On a robot vacuum for homes with pets, this is the soft sweeping surface of the main roller.

It covers an extruded aluminium core 143 mm long and 22 mm across, with six ribs along it, each 1.6 mm wide and 0.6 mm high. The core is a tube with a 19.6 mm bore, which stays open until its end plugs are glued in, after the moulding. The roller turns one way at about 1,300 rpm inside a tunnel of 20.5 mm radius. Its axis rides 19.3 mm above the floor, and the sweeping surface itself carries the floating roller unit there, so it must run without thumping. Drive torque is 0.06 N m, with 0.3 N m at a jam.

Hair should come off easily, and the owner rinses it with water. Quantity: 100,000 a year.

Bristles hold hair, so I use solid fins of silicone, which rinse clean. The silicone is pressed and cured round the core, since aluminium stands the heat. The core's ribs key it: 0.3 N m at 11.3 mm radius is 27 N, spread over six ribs 143 mm long.

Ten fins reach a radius of 19.3 mm, which leaves 1.2 mm to the tunnel. They stand on a 1.8 mm skin, are about 2 mm thick near the root and under 1 mm at the tip, so they bend at the tip first.

Straight fins would drop the roller from one to the next. These run in a V and twist 62 degrees from the middle to each end. The pitch is 36 degrees, so each half always has at least one fin on the floor.

The mould parts along the axis, and the soft fins strip out of it. A steel mandrel through the core's bore holds it central while the silicone flows. Two small slots remain where pins back the core; both lie on the same side, so the pins alone can't centre it.

CAD program (CadQuery, mm):

```python
"""Roller sleeve."""

from math import cos, hypot, radians, sin
import cadquery as cq

ROLLER_R = 19.3
ROLLER_X = (-70.0, 77.0)
FINS = 10
FIN_TWIST = 62.0
CORE_D = 22.0
SLEEVE_WALL = 1.8
CORE_RIBS = 6
CORE_RIB = (1.6, 0.6)
SLEEVE_SLOT = (29.5, 5.0, 2.0)


def polar(r, angle):
    return (r * cos(radians(angle)), r * sin(radians(angle)))


ROLLER_L = ROLLER_X[1] - ROLLER_X[0]
PLUG_FLANGE = 2.0
TUBE_L = ROLLER_L - 2 * PLUG_FLANGE


def core(z0, z1):
    """The extruded core from outside; its ribs key the sleeve."""
    plane = cq.Workplane("XY", origin=(0, 0, z0))
    ribs = (
        plane.polarArray(CORE_D / 2, 0, 360, CORE_RIBS)
        .rect(2 * CORE_RIB[1], CORE_RIB[0])
        .extrude(z1 - z0)
    )
    return plane.circle(CORE_D / 2).extrude(z1 - z0).union(ribs)


def make_roller_sleeve():
    """Silicone fins that run in a V. The two slots are left by pins that back the core on one side in the mould."""
    r, pitch, half = CORE_D / 2 + SLEEVE_WALL, 360 / FINS, TUBE_L / 2
    slot_z, slot_l, slot_w = SLEEVE_SLOT

    def twist_at(z):
        return FIN_TWIST * (hypot(z, 6) - 6) / (hypot(half, 6) - 6)

    def star(z):
        twist, edges = twist_at(z), []

        def at(radius, a):
            return cq.Vector(*polar(radius, a + twist), z)

        for a in (k * pitch for k in range(FINS)):
            edges += [
                cq.Edge.makeLine(at(ROLLER_R, a - 1.4), at(ROLLER_R, a + 1.4)),
                cq.Edge.makeLine(at(ROLLER_R, a + 1.4), at(r + 1.2, a + 4.5)),
                cq.Edge.makeThreePointArc(
                    at(r + 1.2, a + 4.5), at(r, a + pitch / 2), at(r + 1.2, a + pitch - 4.5)
                ),
                cq.Edge.makeLine(at(r + 1.2, a + pitch - 4.5), at(ROLLER_R, a + pitch - 1.4)),
            ]
        return cq.Wire.assembleEdges(edges)

    fins = cq.Solid.makeLoft([star(half * (k / 6 - 1)) for k in range(13)])

    x0, x1 = CORE_D / 2 - 1, r + 1
    slots = (
        cq.Workplane("XZ")
        .pushPoints([((x0 + x1) / 2, slot_z), ((x0 + x1) / 2, -slot_z)])
        .box(x1 - x0, slot_l, slot_w)
        .rotate((0, 0, 0), (0, 0, 1), twist_at(slot_z) - 3.5 * pitch)
    )

    return cq.Workplane(obj=fins).cut(core(-half - 1, half + 1)).cut(slots)


result = make_roller_sleeve()
```
